A coil spring over each wheel of a patrol robot needs a seat under the frame, 200 a year. The frame's underside there is a 45 mm wide profile with a 10 mm slot along its middle, which takes an M8 nut whose thread lies 1.5 to 9.5 mm deep. The coil is centred on that slot; it is 44 mm outside, of 4 mm wire, with closed ends. It presses with about 230 N at full bounce, and leans as the axle rises and rolls by 6°. Grit and water get in, and the coil must neither wander off nor grind on the profile.

At 230 N the load is slight: the coil's end covers about 500 mm², which makes 0.5 MPa. The material can therefore be chosen for wet, gritty rubbing. Acetal does not rust and keeps steel off the anodised profile. It is turned, drilled and parted off from bar.

The flange is 44 mm across, as wide as the coil and just inside the profile, and 8 mm thick. A 35 mm spigot centres the coil's 36 mm bore. It is straight for 4 mm, the height of the end turn, then tapers to 31 mm at the tip so that the coil can lean without rubbing.

One M8 screw holds the seat. It is tightened to only 4 N m, with thread-locker: that clamps with about 2.5 kN, or 18 MPa under the washer. The usual 25 N m would press with about 114 MPa and crush the acetal, which yields at about 65 MPa. Its head and washer sink into a 17 mm pocket and stay 2.9 mm below the tip. The 9.5 mm floor with a 1.6 mm washer lets an M8 × 20 screw reach 8.9 mm into the slot, through most of the nut's thread.

CAD program (build123d, mm):

```python
"""Upper spring seat, drawn upside down: z = 0 lies against the frame's underside, and z runs down toward the axle."""

from build123d import *

CLEAR = {3: 3.4, 4: 4.5, 5: 5.5, 6: 6.6, 8: 9}
SPRING_D = 44
SPRING_WIRE = 4
SEAT_FLANGE = 8
SEAT_H = 22
UPPER_SEAT_FLOOR = 9.5


def half_section(points):
    """A turned piece's outline, as (radius, z), in the plane through its axis; a third number rounds that corner."""
    with BuildSketch(Plane.XZ) as section:
        with BuildLine():
            Polyline(*[p[:2] for p in points], close=True)
        make_face()
        for r, z, rounding in (p for p in points if len(p) == 3):
            fillet(section.vertices().sort_by_distance((r, z))[0], rounding)
    return section.sketch


SEAT_R, SEAT_SPIGOT_R = SPRING_D / 2, SPRING_D / 2 - SPRING_WIRE - 0.5
UPPER_SEAT_POCKET = 17
SEAT = [(0, 0), (SEAT_R, 0), (SEAT_R, SEAT_FLANGE), (SEAT_SPIGOT_R, SEAT_FLANGE), (SEAT_SPIGOT_R, SEAT_FLANGE + SPRING_WIRE), (SEAT_SPIGOT_R - 2, SEAT_H), (0, SEAT_H)]  # the spigot tapers, so that the coil can lean

with BuildPart() as seat:
    revolve(half_section(SEAT), Axis.Z)
    with Locations((0, 0, SEAT_H)):
        CounterBoreHole(CLEAR[8] / 2, UPPER_SEAT_POCKET / 2, SEAT_H - UPPER_SEAT_FLOOR)

result = seat.part
```
